- Carries the torque from a steel shaft into the plastic hub of a robot mower's drive wheel.
- Origin: where the shaft's flats begin; z outward along the shaft.
- Shaft: 12.01 mm across, with two flats 9 mm apart from z 0 to its end at z 17.5. The full round below z 0 makes a stop.
- Hub: glass-filled polypropylene, with a socket up to 18 mm deep that closes with a web at z 18. There is room for a socket up to 30 mm across.
- An M6 screw in the shaft's end pulls the web inward.
- Torque: 7 Nm with the wheel blocked, in both directions.
- The wheel comes off for cleaning; mud and water get in.
- 100,000 a year.

Could the shaft's flats drive the plastic directly? At 7 Nm each flat would press with about 1,300 N on half its width, some 19 MPa on average and twice that at the edge, with every change of direction. A hexagon 24 mm across flats spreads the same torque over six faces at a larger radius, and brings it to about 2.4 MPa.

The section is the same all along, so it is pressed in one level round a core rod with two flats and then sintered. At 100,000 a year that needs no cutting. Stainless powder stands the mud.

It is 18 mm long, half a millimetre more than the flats, so the screw clamps the hub's web against the dog and not against the shaft. The bore has less than 0.1 mm of play and slides off by hand. Corners are rounded by 1 mm, to spare the socket.

The model, in build123d:

```python
"""Drive dog."""

import math
from build123d import *

DOG_AF, DOG_L = 24, 18  # the hexagon that drives the wheel
SHAFT_D = 12.01
SHAFT_AF = 9


def tan(degrees):
    return math.tan(math.radians(degrees))


def polar(r, degrees):
    return r * math.cos(math.radians(degrees)), r * math.sin(math.radians(degrees))


def hexagon(across_flats):
    return [polar(across_flats / math.sqrt(3), 60 * k) for k in range(6)]


def outline(corners, r, z=0, grow=0):
    """A polygon (counter-clockwise) at height z with corners of radius r, or of their own third number; grow moves its sides out, all alike or each by its own amount."""
    n, points = len(corners), [Vector(*p[:2], z) for p in corners]
    ways = [(points[(k + 1) % n] - points[k]).normalized() for k in range(n)]
    grows = grow if isinstance(grow, list) else [grow] * n
    arcs = []
    for k, p in enumerate(points):
        a, b, radius = ways[k - 1], ways[k], corners[k][2] if len(corners[k]) > 2 else r
        turn = a.cross(b).Z
        p += (a * grows[k] - b * grows[k - 1]) / turn
        half = math.acos(a.dot(b)) / 2
        if radius:
            radius = max(radius + math.copysign(1, turn) * min(grows[k], grows[k - 1]), 0.3)
        arcs.append([p - a * radius * math.tan(half), p + (b - a).normalized() * radius * (1 / math.cos(half) - 1), p + b * radius * math.tan(half)] if radius else [p])
    edges = []
    for k, arc in enumerate(arcs):
        if len(arc) > 1:
            edges.append(Edge.make_three_point_arc(*arc))
        edges.append(Edge.make_line(arc[-1], arcs[(k + 1) % n][0]))
    return Wire(edges)


def turned(*profile):
    """A half section (r, z, and a corner radius if any) revolved about z."""
    return Solid.revolve(Plane.XZ * Face(outline(profile, 0)), 360, Axis.Z)


def peg(d, z0, z1, draft=0.5, at=(0, 0)):
    """A round boss or core pin, d across at z0, narrowing toward z1."""
    return Pos(*at) * turned((0, z0), (d / 2, z0), (d / 2 - abs(z1 - z0) * tan(draft), z1), (0, z1))


def rod(d, z0, z1, at=(0, 0)):
    return peg(d, z0, z1, 0, at)


def block(x0, x1, y0, y1, z0, z1):
    return Solid.make_box(abs(x1 - x0), abs(y1 - y0), abs(z1 - z0), Plane((min(x0, x1), min(y0, y1), min(z0, z1))))


def double_d(d, across, z0, z1):
    return rod(d, z0, z1) & block(-d, d, -across / 2, across / 2, z0, z1)


def dog_bore(z0, z1):
    return double_d(SHAFT_D + 0.09, SHAFT_AF + 0.06, z0, z1)


with BuildPart() as dog:
    extrude(Face(outline(hexagon(DOG_AF), 1)), DOG_L, dir=(0, 0, 1))
    add(dog_bore(0, DOG_L), mode=Mode.SUBTRACT)

result = dog.part
```
